In a two-pole, three-phase pump motor, 120 W at 60 Hz, this part carries the magnetic field and holds the winding. All diameters are about the shaft axis.
- Outside: an aluminium housing with a 90 H7 bore is heated and shrunk on. The joint must hold the starting torque of 1.3 N m with both parts at 100 °C.
- Inside: a rotor 45.4 mm across and 34 mm long, with 0.3 mm of air all round.
- Winding: 5,184 wires of 0.335 mm copper pass through in all, shared equally among phases and poles. They go in from the bore side, and film 0.25 mm thick parts them from the steel.
- The motor runs continuously without a fan, so losses in this part must be low.
- Yearly need: 6,000.

Three phases and two poles make six groups of coils. Three slots for each gives 18 slots with 288 wires. Their copper is 288 x 0.088 = 25 mm² in a slot of about 70 mm², which leaves room for enamel, film and the gaps between round wires.

The slots widen from 4.7 to 8.5 mm, so the teeth between them keep an even 3.8 mm and no part of a tooth saturates first. The flux of nine teeth splits into two ways round the back: 9 x 3.8 x 0.64 / 2 = 10.9 mm of tooth. The ring behind the slots is 10 mm, so both are loaded about alike.

The core is a stack of 68 stamped sheets, 0.5 mm thick, because solid steel would heat up with eddy currents. The sheets interlock in the die.

The outside is ground to 90.14 h6. At its loosest the fit is 0.083 mm, and a housing at 100 °C gives up 0.00001 x 90 x 80 = 0.072 mm of that.

CAD program (CadQuery, mm):

```python
"""Stator core."""

import cadquery as cq

CORE_H = 34
STATOR_R = 45
BORE_R = 23
SLOTS, SLOT_R, SLOT_W, SLOT_CORNER, SLOT_MOUTH = 18, (24.2, 35), (4.7, 8.5), 1.2, 2.2
SHRINK_FIT = 0.14


def core_slots(count, radii, widths):
    (inner, outer), (narrow, wide) = radii, (w / 2 for w in widths)
    slot = (
        cq.Workplane("XY")
        .polyline([(inner, -narrow), (outer, -wide), (outer, wide), (inner, narrow)])
        .close()
        .extrude(CORE_H)
        .edges("|Z")
        .fillet(SLOT_CORNER)
    )
    mouth = cq.Workplane("XY").center(BORE_R, 0).rect(4, SLOT_MOUTH).extrude(CORE_H)
    slot = slot.union(mouth).val()
    return (
        cq.Workplane("XY")
        .polarArray(0, 0, 360, count)
        .eachpoint(lambda loc: slot.moved(loc))
    )


core = (
    cq.Workplane("XY")
    .circle(STATOR_R + SHRINK_FIT / 2)
    .circle(BORE_R)
    .extrude(CORE_H)
    .cut(core_slots(SLOTS, SLOT_R, SLOT_W))
)

result = core
```
